Staff must see from a distance which two ports of a three-way valve are joined. A beacon under a clear dome turns with the valve. Origin: shaft axis at the box's top face; angles anticlockwise from above; mm.

- Ports: common at 0°, branches at 135° and −135°. At home the valve joins 0° and −135°; a turn of +135° joins the common port to the other branch.
- Shaft: Ø11.94 up to a shoulder at z 0.5, then Ø9 for 12, with one flat 2.5 from the axis that faces 90° at home.
- Dome: inside it is half an ellipsoid, radius 23.5 and height 29.5; a Ø2 pip at its centre comes down to z 28.7.
- With the dome off, it must lift off by hand and go back only the right way round.
- Load: its own weight.
- Dry, closed space; 500 a year.

Two lines on the crown do the telling. At home they point to 0° and −135°, the ports then joined. After the turn of 135° the same lines point to 135° and 0°, which is again right, so one pair serves both positions. Each is a round groove 0.5 deep that runs out at both ends. Bare, the lines would be as black as the body and couldn't be read from a distance, so both are filled with white paint over their full width of 2.2. It is a water-based acrylic, as strong solvents craze ABS, and what strays onto the crown is wiped off while wet. At 5 m that width spans 1.5 minutes of arc, and a normal eye resolves 1.

The body is half an ellipsoid of radius 22.5 and height 28, moulded in black ABS with a 2.5 wall. It stays 1 clear of the dome at the side and 0.2 below its pip.

A hub inside rests on the shaft's shoulder, which keeps the rim 0.5 above the box. Its bore has a single flat like the shaft's, so the lines can't be put back wrongly. With 0.2 of play on the diameter it lifts off by hand, and the pip keeps it down in use. The hub's wall is only 1.5 where it joins the 2.5 thick crown.

The model, in build123d:

```python
"""Beacon. Two lines sunk into its crown point to the ports that the valve joins. Its rim lies on z = 0, which is 0.5 above the box's top face."""

import math
from build123d import *

TRAVEL = 135
PORTS = (0, TRAVEL, -TRAVEL)
LEAD_IN = 1
EDGE_BREAK = 0.5
HUB_LAND = 2.8
BORE_DRAFT = 0.6
MARK_FILLET = 0.3
BEACON_R = 22.5
BEACON_H = 28
BEACON_WALL, BEACON_HUB_WALL, BEACON_PLAY = 2.5, 1.1, 0.2  # it slips onto the shaft one way only, and lifts off with lid and dome
FLUTE_R, FLUTE_DEPTH, FLUTE_ANGLES = 1.5, 0.5, (30, 60, 90)  # the lines by which the beacon is read, filled with white paint
SHAFT_D = 12
SHAFT_TIP_D = 9
SHAFT_FLAT = 2.5
SHAFT_TIP_L = 12
MOULD_FILLET = 0.7
CUT = Mode.SUBTRACT


def hub_pin(bore, seat, beyond=0):
    """What fills a hub from its mouth at z = 0: a drafted lead-in, the straight land that centres it on the shaft, and drafted room beyond."""
    with BuildPart() as pin:
        extrude(Pos(0, 0, seat - HUB_LAND) * bore, HUB_LAND - seat, taper=-BORE_DRAFT)
        extrude(Pos(0, 0, seat) * bore, -HUB_LAND)
        if beyond:
            extrude(Pos(0, 0, seat) * bore, beyond, taper=BORE_DRAFT)
    return pin.part


def dome_section(r, height, wall):
    with BuildSketch(Plane.XZ) as section:
        Ellipse(r, height)
        Ellipse(r - wall, height - wall, mode=CUT)
        Rectangle(r + 1, height + 1, align=(Align.MIN, Align.MIN), mode=Mode.INTERSECT)
    return section.sketch


def beacon_line():
    """What fills a round groove down the beacon's side; it runs out at both ends."""
    heights = (FLUTE_R + MARK_FILLET, FLUTE_R - FLUTE_DEPTH, FLUTE_R + MARK_FILLET)
    places = [((BEACON_R + h) * math.cos(math.radians(angle)), (BEACON_H + h) * math.sin(math.radians(angle))) for h, angle in zip(heights, FLUTE_ANGLES)]
    with BuildPart() as line:
        with BuildLine(Plane.XZ) as path:
            ThreePointArc(*places)
        with BuildSketch(Plane(path.line @ 0, x_dir=(0, 1, 0), z_dir=path.line % 0)):
            Circle(FLUTE_R)
        sweep()
    return line.part


def shaft_tip(play=0):
    """The section of the switch shaft's end, with its one flat toward +y."""
    with BuildSketch() as section:
        Circle((SHAFT_TIP_D + play) / 2)
        with Locations((0, SHAFT_FLAT + play / 2)):
            Rectangle(SHAFT_D, SHAFT_D, align=(Align.CENTER, Align.MIN), mode=CUT)
    return section.sketch


def beacon_bore():
    with BuildPart() as bore:
        add(hub_pin(shaft_tip(BEACON_PLAY), SHAFT_TIP_L - LEAD_IN, BEACON_H))
        extrude(Pos(0, 0, EDGE_BREAK) * shaft_tip(BEACON_PLAY), -EDGE_BREAK, taper=-45)
    return bore.part


with BuildPart() as beacon:
    revolve(Rot(0, 0, 90) * dome_section(BEACON_R, BEACON_H, BEACON_WALL), Axis.Z)
    with BuildPart():
        with BuildSketch():
            offset(shaft_tip(BEACON_PLAY), BEACON_HUB_WALL)
        extrude(amount=BEACON_H - BEACON_WALL, taper=-BORE_DRAFT)
        add(beacon_bore(), mode=CUT)
    fillet(beacon.edges(Select.NEW), MOULD_FILLET)
    add([Rot(0, 0, angle) * beacon_line() for angle in (PORTS[0], PORTS[2])], mode=CUT)

result = beacon.part
```
